Job: join a drum stand's lower column tube to the nylon liner that grips its sliding upper tube. 20,000 a year, bright finish, damp storage.

Datum: column axis, at the lower tube's top end. That end is ground to 22.03 mm for 16.3 mm. The upper tube is 19.05 mm.

The liner stands from 4.5 to 22 mm above the datum. It is a slit band, 24.7 mm across at its top and tapering 1.2° a side downward. Two lugs reach 21.5 mm sideways and 10.7 mm to front and rear. A catch at its rear, 2.6 mm wide, stands 0.7 mm proud at 6 mm height. The moulding gate leaves a stub up to 0.5 mm proud on the rear lug's end, at the top, 5.9 mm behind the axis.

An M6 × 35 wing screw with a 1.6 mm washer enters from the rear, 14.5 mm off the axis and 13.25 mm up. It ends in a nut whose far face is 10.4 mm in front of the axis. It pulls 1,670 N, seating the rear lug on your wall. The upper tube adds 340 N sideways.

If the metal had to flex at every tightening, it could crack in time. So this is a rigid box, and only the liner moves. That allows die-cast zinc, with the liner's pocket open at the top along the die's pull.

The rear lug lies on the box's wall and the front lug has 0.9 mm of room before it. The screw's length sets the rear face: 35 − 1.6 − 10.4 = 23 mm behind the axis. The boss between is cored, leaving two 3 mm walls that the screw only presses together.

Below, a 22.00 mm bore, 16 mm deep, presses onto the tube, and a 3 mm stud secures it. A 19.8 mm throat lets the upper tube through. A 4.5 mm hole at the rear takes the liner's catch.

The wall round the tube is 3.2 mm at the tube's end and 3 mm at 10 mm lower, and thins to about 2 mm at the lower edge. Round the liner it is about 2.75 mm. The casting is bored, drilled and chrome-plated, with the press seat left bare.

The part in OpenSCAD (millimetres):

```openscad
/* Height clamp. Origin on the column axis at the clamp's lower edge, 16 mm below the brief's datum; x toward the lugs, y to the rear, z up. */

$fn = 96;

BASE_FIT = 22;
PIN_D = 3;
STUD_L = 4;
STUD_Z = 9;
// degrees on castings and mouldings
DRAFT = 1.2;
LIGHT_DRAFT = 0.7;
THROAT_D = 19.8;
SCREW_D = 6;
CLAMP_H = 38;
CLAMP_D = 28.5;
BAND_D = 30.5;
BAND_Z = 19;
BAND_EDGE = 0.7;
BOX_REACH = 25.5;
BOX_FRONT = 14.5;
BOX_BACK = 23;
SPINE_REACH = 19;
SPINE_W = 7;
SPINE_H = 16;
LINER_D = 25;
LUG_REACH = 21.5;
LUGS_W = 21.4;
LUG_BLEND = 25;
LINER_SLIT = 2.2;
CLAMP_SEAT = 16;
LINER_H = 17.5;
// room round the band and before its front lug: let go, it gives way to a bore of 19.4
LINER_PLAY = 0.3;
LUG_PLAY = 0.9;
CLAMP_SCREW_AT = 14.5;
SCREW_HOLE = 6.6;
CLAMP_WALL = 3;
CATCH_HOLE = 4.5;
// room in the clamp for the stub of the liner's gate, up to 0.5 proud of its lug
NICHE_REACH = 0.9;
NICHE_W = 5;
NICHE_H = 3;
GATE_AT = (LUGS_W + LINER_SLIT) / 4;
LINER_Z = CLAMP_H - LINER_H;
CATCH_Z = LINER_Z + 1.5;
CLAMP_SCREW_Z = CLAMP_H - LINER_H / 2;
EPS = 0.01;

// A plan is a counterclockwise list of arcs [x, y, r], joined by their tangents; r < 0 makes a hollow arc.

// Arc of radius r in the corner b between a and c
function corner(a, b, c, r) =
    let (u = (a - b) / norm(a - b), v = (c - b) / norm(c - b), p = b + (u + v) * r / abs(cross(u, v)))
    [p.x, p.y, r];

// Hollow arc of radius r between a disc on the origin and the line that leaves it from p to q
function blend(disc_r, p, q, r) =
    let (
        u = (q - p) / norm(q - p),
        side = [u.y, -u.x],
        n = side * sign(p * side),
        h = p * n + r,
        c = n * h + u * sqrt(pow(disc_r + r, 2) - h * h)
    )
    [c.x, c.y, -r];

function rounded_rect(length, width, radius) =
    let (x = length / 2 - radius, y = width / 2 - radius)
    [[-x, -y, radius], [x, -y, radius], [x, y, radius], [-x, y, radius]];

function span(a, b) = norm([b.x - a.x, b.y - a.y]);

// Direction of the outward normal on the tangent from arc a to arc b
function facing(a, b) =
    atan2(b.y - a.y, b.x - a.x) - acos(max(-1, min(1, (a.z - b.z) / span(a, b))));

function touching(a, b) = abs(span(a, b) - abs(a.z - b.z)) < 1e-6;

// Points of a plan, drawn in by inset
function outline(plan, inset = 0) =
    let (n = len(plan))
    [
        for (i = [0 : n - 1])
            let (
                arc = plan[i],
                next = plan[(i + 1) % n],
                from = facing(plan[(i + n - 1) % n], arc),
                to = facing(arc, next),
                turn = arc.z < 0 ? -((from - to + 720) % 360) : (to - from + 720) % 360,
                steps = arc.z == 0 ? 0 : ceil(abs(turn) * $fn / 360)
            )
            for (k = [0 : steps - (touching(arc, next) ? 1 : 0)])
                let (a = from + turn * k / max(steps, 1))
                [arc.x + (arc.z - inset) * cos(a), arc.y + (arc.z - inset) * sin(a)]
    ];

// Layers [depth, inset] of a drafted wall, begun a little higher for a cutter
function draft(h, taper, above = 0) = [[-above, -above * tan(taper)], [h, h * tan(taper)]];

// Solid that goes down from z = 0 through the layers
module drafted(plan, layers) {
    n = len(outline(plan));
    last = len(layers) - 1;
    polyhedron(
        points = [for (l = layers) for (p = outline(plan, l[1])) [p.x, p.y, -l[0]]],
        faces = concat(
            [[for (i = [n - 1 : -1 : 0]) i]],
            [
                for (j = [0 : last - 1]) for (i = [0 : n - 1])
                    let (a = j * n + i, b = j * n + (i + 1) % n)
                    each [[a, b, b + n], [a, b + n, a + n]]
            ],
            [[for (i = [0 : n - 1]) last * n + i]]
        ),
        convexity = 6
    );
}

// The room that a twist drill takes, going in along -y.
module drilled(start, d, depth) {
    translate(start)
        rotate([90, 0, 0])
            rotate_extrude()
                polygon([[0, 0], [d / 2, 0], [d / 2, depth], [0, depth + 0.3 * d]]);
}

module stud_hole() {
    drilled([0, CLAMP_D / 2, STUD_Z], PIN_D, 2 * STUD_L);
}

// The band blended into its lugs.
function liner_plan(d, reach, front_gap = 0) =
    let (
        front = -LUGS_W / 2 - front_gap,
        rear = LUGS_W / 2,
        a = [0, front],
        b = [reach, front],
        c = [reach, rear],
        e = [0, rear]
    )
    [
        [0, 0, d / 2],
        blend(d / 2, a, b, LUG_BLEND),
        corner(a, b, c, 1.5),
        corner(b, c, e, 1.5),
        blend(d / 2, e, c, LUG_BLEND)
    ];

// The liner's seat, drafted like the liner, whose rear lug lies flat on its wall; and a core in the screw's boss.
module clamp_pockets() {
    translate([0, 0, CLAMP_H]) {
        drafted(liner_plan(LINER_D, LUG_REACH + LINER_PLAY, LUG_PLAY), draft(LINER_H, DRAFT, EPS));
        // A niche faces the gate on the rear lug's end
        translate([LUG_REACH, GATE_AT, 0])
            drafted(rounded_rect(2 * NICHE_REACH, NICHE_W, 0.5), draft(NICHE_H, DRAFT, EPS));
        translate([CLAMP_SCREW_AT, (LUGS_W / 2 + BOX_BACK) / 2, 0])
            drafted(
                rounded_rect(SCREW_HOLE + 2, BOX_BACK - LUGS_W / 2 - 2 * CLAMP_WALL, 1),
                draft(LINER_H - 1, DRAFT, EPS)
            );
    }
}

function band_plan() =
    let (
        cheek = SCREW_D + 1,
        a = [0, -BOX_FRONT],
        b = [BOX_REACH, -BOX_FRONT],
        c = [BOX_REACH, BOX_FRONT],
        e = [CLAMP_SCREW_AT + cheek, BOX_BACK],
        f = [CLAMP_SCREW_AT - cheek, BOX_BACK],
        g = [3, BOX_FRONT - 1]
    )
    [
        [0, 0, BAND_D / 2],
        blend(BAND_D / 2, a, b, 1.5),
        corner(a, b, c, 1.5),
        corner(b, c, e, 1.5),
        corner(c, e, f, 1.5),
        corner(e, f, g, 1.5),
        blend(BAND_D / 2, g, f, 1.5)
    ];

// Layers of a drafted wall with its upper edge rounded
function rounded_draft(h, taper, r, steps = 12) = concat(
    [
        for (k = [0 : steps])
            let (a = 90 - (90 + taper) * k / steps)
            [r * (1 - sin(a)), r * ((1 + sin(taper)) / cos(taper) - cos(a))]
    ],
    [[h, h * tan(taper)]]
);

// Socket for the base tube
module socket() {
    r = CLAMP_D / 2;
    foot = [r - 1.2, 0];
    bend = [r - 0.25, 6];
    rotate_extrude()
        polygon(outline([
            [0, 0, 0],
            corner([0, 0], foot, bend, 0.6),
            corner(foot, bend, [r, BAND_Z], 12),
            [r, BAND_Z, 0],
            [r, BAND_Z + EPS, 0],
            [0, BAND_Z + EPS, 0]
        ]));
}

module height_clamp_body() {
    difference() {
        union() {
            translate([0, 0, CLAMP_H])
                drafted(band_plan(), rounded_draft(CLAMP_H - BAND_Z, LIGHT_DRAFT, BAND_EDGE));
            // Spine
            translate([-SPINE_REACH / 2, 0, CLAMP_H - BAND_EDGE])
                drafted(rounded_rect(SPINE_REACH, SPINE_W, 2), draft(SPINE_H, DRAFT));
            socket();
        }
        clamp_pockets();
    }
}

module clamp() {
    difference() {
        height_clamp_body();
        translate([0, 0, -EPS]) {
            cylinder(d = THROAT_D, h = CLAMP_H + 2 * EPS);
            cylinder(d = BASE_FIT, h = CLAMP_SEAT + EPS);
        }
        stud_hole();
        drilled([0, BAND_D / 2, CATCH_Z], CATCH_HOLE, 4);
        drilled([CLAMP_SCREW_AT, BOX_BACK, CLAMP_SCREW_Z], SCREW_HOLE, BOX_BACK);
    }
}

clamp();
```
